- Fixes four dosing tubes where they begin their free loops on a moving arm. Each loop pulls its tube forward with well under 1 N.
- Datum: side face of an aluminium pedestal (x = 0), its rear end (y = 0, front negative), and the top of the carriage below (z = 0).
- Tubes: 1.8 mm outside, running front to back at x 13, 17, 21 and 25, z 9.5.
- Each tube carries a swaged ferrule, 3.2 mm across, whose front end must stop at y 0.
- Pedestal: two M3 threads at y −11.5 and −5, z 4.5.
- The part must not touch the carriage.
- Tubes must not be pinched or scratched.
- Indoors, possible drips; 150 a year.

A clamp could squeeze the soft tubes and change their bore, so this part only gives their ferrules a face to bear on. It is a plain acetal block, 29 × 15 × 12 mm, sawn from strip and drilled in a jig. Acetal is kind to the tubes and unharmed by drips.

The tubes pass through 2 mm holes, 0.2 mm larger than they are. The 3.2 mm ferrules can't follow, and at 4 mm pitch they stand 0.8 mm apart. At the front, where the loops leave, each hole is flared to 3.2 mm so that a bending tube meets no sharp edge.

Two M3 screws run through the full 29 mm into the pedestal; a single one would let the block turn. They pass below the tubes with 2.3 mm of material between the holes. The underside stays 1 mm above the carriage.

The part in CadQuery (millimetres):

```python
"""Tube anchor. The brief's datum (x 0, y 0, z 0) lies at x 13, y 664, z 496 here; the axes point the same ways."""

import cadquery as cq

CLEAR = {2: 2.4, 3: 3.4, 4: 4.5, 5: 5.5, 6: 6.6, 8: 9}
SPINE_W = 26
SPINE_X = SPINE_W / 2
TUBE_D = 1.8
ANCHOR_W, ANCHOR_Y, ANCHOR_Z, ANCHOR_SCREW_Y, ANCHOR_SCREW_Z = 29, (649, 664), (497, 509), (652.5, 659), 500.5
LOOP_X = range(26, 39, 4)
LOOP_Z = 505.5
FERRULE_D = 3.2

result = (
    cq.Workplane("XY", origin=(SPINE_X, ANCHOR_Y[0], ANCHOR_Z[0]))
    .box(ANCHOR_W, ANCHOR_Y[1] - ANCHOR_Y[0], ANCHOR_Z[1] - ANCHOR_Z[0], centered=False)
    .copyWorkplane(cq.Workplane("XZ", origin=(0, ANCHOR_Y[0], 0)))
    .pushPoints([(x, LOOP_Z) for x in LOOP_X])
    .cskHole(TUBE_D + 0.2, FERRULE_D, 90)
    .copyWorkplane(cq.Workplane("YZ", origin=(SPINE_X + ANCHOR_W, 0, 0)))
    .pushPoints([(y, ANCHOR_SCREW_Z) for y in ANCHOR_SCREW_Y])
    .hole(CLEAR[3])
)
```
